- Connects a solid 32 mm copper busbar to a bolted joint at right angles to it. Carries 1250 A, and 25 kA for 1 s; current density 3.5 A/mm² at most.
- Datum: where the bar's axis crosses the bolt's axis. The bar comes from below.
- Joint: an M12 stud passes through. A copper ring, 36 mm outside and 21.5 mm inside, bears 8.5 mm from the datum on one side; a 30 mm washer bears 8.5 mm from it on the other. They clamp with 21 kN.
- The bar and this part together must be able to sit up to 3 mm lower than nominal.
- Space: a 62 mm round chamber, entered from below, with a flat roof 27.5 mm above the datum and 6 mm corners. This part stops on that roof. A rubber sleeve on the bar ends 95 mm below the datum.
- Two rubber ribs, 24.5 mm from the bar's axis and square to the stud, must press on it.
- The bar is fixed on site with hand tools, before it enters the chamber.
- 12,000 a year.

Hard-drawn copper bar, 52 mm in diameter, gives 5 mm of clearance per side in the chamber and presses 1.5 mm into each rib. It is turned, bored, milled, tapped and silvered without heat, so it keeps its temper.

- **Socket:** 32.1 mm bore, 62 mm deep. Three M10 set screws, 18 mm apart, push the bar against the far wall. At 15 N·m each gives 15/(0.2 × 0.010) = 7.5 kN. The wall of about 10 mm takes a 10 mm screw almost flush: only its rim stands 0.5 mm proud of the round barrel.
- **Palm:** 17 mm thick to fit between ring and washer. At the slot 630 mm² remain: 1250/630 = 2.0 A/mm².
- **Slot:** 14 × 18 mm, which lets the 12 mm stud sit 3 mm off centre along the bar. The edge on the ring's side is chamfered to lead the stud in.
- **Length:** 120 mm, ending 2.5 mm short of the sleeve. The 10 mm tip radius clears the roof's corners.

The part in OpenSCAD (millimetres):

```openscad
// Lug.

$fn = 96;
eps = 0.01;

CONTACT_PROUD = 1.5;
LEAD_R = 2;
AXIS_Z = 245;
TIP_X = 30;
CHAMFER = 1;
ROOF_Z = AXIS_Z + 27.5;
BAR_D = 32;
FLAT_X = TIP_X - CONTACT_PROUD;  // from the datum to the ring's far end, and to the nut's outer face opposite
WASHER_T = 6;
SPRING_H = 3.2;
NUT_H = 10.8;
NUT_X = FLAT_X - NUT_H;
PALM_X = NUT_X - SPRING_H - WASHER_T;
LUG_D = 52;
LUG_L = 120;
LUG_R = 10;
PALM_L = 48;
SOCKET_D = BAR_D + 0.1;
SOCKET_L = 62;
SLOT_W = 14;
SLOT_L = 18;  // the bar can be drawn back 3 mm to suit the panels' spacing
M10 = 10;
SCREWS = 3;
SCREW_Z = 14;
SCREW_PITCH = 18;
LUG_Z = ROOF_Z - LUG_L;
SLOT_Z = AXIS_Z - LUG_Z;
SCREW_HEIGHTS = [for (n = [0 : SCREWS - 1]) SCREW_Z + n * SCREW_PITCH];

// points of a quarter circle about (x, y), counterclockwise from the angle start
function quarter(x, y, r, start) =
    let (steps = $fn / 4)
    [for (i = [0 : steps]) let (a = start + 90 * i / steps) [x + r * cos(a), y + r * sin(a)]];

module barrel() {
    rotate_extrude()
        polygon(concat(
            [[SOCKET_D / 2 + CHAMFER, 0]],
            quarter(LUG_D / 2 - LEAD_R, LEAD_R, LEAD_R, -90),
            quarter(LUG_D / 2 - LUG_R, LUG_L - LUG_R, LUG_R, 0),
            [[0, LUG_L], [0, SOCKET_L], [SOCKET_D / 2, SOCKET_L], [SOCKET_D / 2, CHAMFER]]
        ));
}

// an upright slot along x, from x = 0; r1 and r2 are the radii of its ends
module slot(h, r1, r2) {
    rotate([90, 0, 90])
        hull()
            for (side = [-1, 1])
                translate([0, side * (SLOT_L - SLOT_W) / 2, 0])
                    cylinder(h = h, r1 = r1, r2 = r2);
}

// z = 0 at the barrel's mouth; the screws press the bar against the ring's side of the socket
difference() {
    barrel();

    for (side = [-1, 1])
        translate([side * (LUG_D / 2 + PALM_X) - LUG_D / 2, -LUG_D / 2 - eps, LUG_L - PALM_L])
            cube([LUG_D, LUG_D + 2 * eps, PALM_L + eps]);

    translate([-PALM_X - eps, 0, SLOT_Z])
        slot(2 * (PALM_X + eps), SLOT_W / 2, SLOT_W / 2);

    // leads the stud in
    translate([PALM_X - CHAMFER, 0, SLOT_Z])
        slot(CHAMFER + eps, SLOT_W / 2, SLOT_W / 2 + CHAMFER + eps);

    for (z = SCREW_HEIGHTS)
        translate([0, 0, z])
            rotate([0, -90, 0])
                cylinder(h = LUG_D, r = M10 / 2);
}
```
